- An ionizing bar takes compressed air through a port in either end cap. The port leads it from the customer's fitting to the air rail inside.
- Datum: the cap's outer face, with depths measured inward on the port's axis.
- Customer side: Rc 1/8 thread, reached through a 12.3 mm hole in the cap's 1.8 mm floor. Fittings get changed, so their tightening torque must pass into the cap.
- The plastic cap surrounds the port from 1.8 to 13 mm deep.
- Rail side: a plain 10 mm bore, from 40 to 48 mm deep, to be sealed by a 7.5 × 1.5 mm O-ring. Rail and housing shrink unequally, which moves this bore by about 0.3 mm along the axis.
- Between them, from 16.6 mm on, the port passes a gap 10.8 mm wide.
- Clean dry air or nitrogen at up to 0.5 MPa, feeding eight 0.6 mm jets.
- 0 to 40 °C; 6,000 a year.

A taper thread wedges its socket open each time a fitting is tightened, so the port is brass, turned from 14 mm hexagon bar and nickel plated.

- **Grip:** 10 mm of the hexagon stays and is moulded into the cap, so its flats pass on the torque. Behind it the port narrows to 13 mm, and the cap's plastic closes over the shoulder. Air pushes outward with 0.5 × π/4 × 10² = 39 N, which the cap's floor takes.
- **Thread:** it is drawn as a parallel 9.728 mm bore and leaves 2.1 mm of brass at the flats. The 8.5 mm core gives full crests only near the mouth, so fittings need sealing compound.
- **Spigot:** 9.8 mm across, it clears the 10.8 mm gap and enters the rail by 6.5 mm. That leaves 1.5 mm for the movement. The groove squeezes the O-ring by 20%.
- **Bore:** 5.5 mm, or 24 mm², is ten times the jets' 2.3 mm², so it hardly throttles them.

The part in OpenSCAD (millimetres):

```openscad
// Air port. z runs inward from its outer end, which lies 1.8 mm below the cap's outer face.

$fn = 96;

PITCH = 60;
NEEDLES = 8;
HOUSING_L = 550;
RAIL_L = NEEDLES / 2 * PITCH;
END_L = HOUSING_L / 2 - RAIL_L;
SPIGOT_BORE = 10;
PORT_RING = [7.5, 1.5];  // inner diameter, cord
SQUEEZE = 0.2;
CAP_T = 5;
CAP_WALL = 1.8;
CAP_ROOM = CAP_T - CAP_WALL;
PIPE_D = 9.728;
PIPE_L = 9.5;
PORT_AF = 14;
PORT_HEX = 10;
PORT_D = 13;
PORT_HEAD = 13;
PORT_BORE = 5.5;
CORE_D = 8.5;
CORE_L = PIPE_L + 2;
PIPE_SINK = 10;
PORT_L = CAP_ROOM + END_L + 6.5;
PORT_RING_AT = PORT_L - 2.8;

land = SPIGOT_BORE / 2 - 0.1;
head = PORT_D / 2;
core = CORE_D / 2;
eps = 0.01;

// A solid of revolution about z from [radius, z] points.
module turned(points) {
    rotate_extrude() polygon(points);
}

// The four [radius, z] corners of an O-ring's groove, in rising z.
function seal_groove(bore, ring, land, z) =
    let (root = bore / 2 - (1 - SQUEEZE) * ring[1], half = 2 * ring[1] / 3)
    [[land, z - half], [root, z - half], [root, z + half], [land, z + half]];

module body() {
    linear_extrude(PORT_HEX)
        circle(r = PORT_AF / 2 / cos(30), $fn = 6);
    turned(concat(
        [
            [0, PORT_HEX - eps],
            [head + 0.4, PORT_HEX - eps],
            [head + 0.4, PORT_HEX],
            [head, PORT_HEX + 0.4],
            [head, PORT_HEAD],
            [land, PORT_HEAD + head - land]
        ],
        seal_groove(SPIGOT_BORE, PORT_RING, land, PORT_RING_AT),
        [
            [land, PORT_L - 0.8],
            [land - 0.4, PORT_L],
            [0, PORT_L]
        ]
    ));
}

module bore() {
    turned([
        [0, -eps],
        [PIPE_SINK / 2, -eps],
        [PIPE_SINK / 2, 0],
        [PIPE_D / 2, (PIPE_SINK - PIPE_D) / 2],
        [PIPE_D / 2, PIPE_L],
        [core, PIPE_L],
        [core, CORE_L],
        [PORT_BORE / 2, CORE_L + 0.5],
        [PORT_BORE / 2, PORT_L + eps],
        [0, PORT_L + eps]
    ]);
}

difference() {
    body();
    bore();
}
```
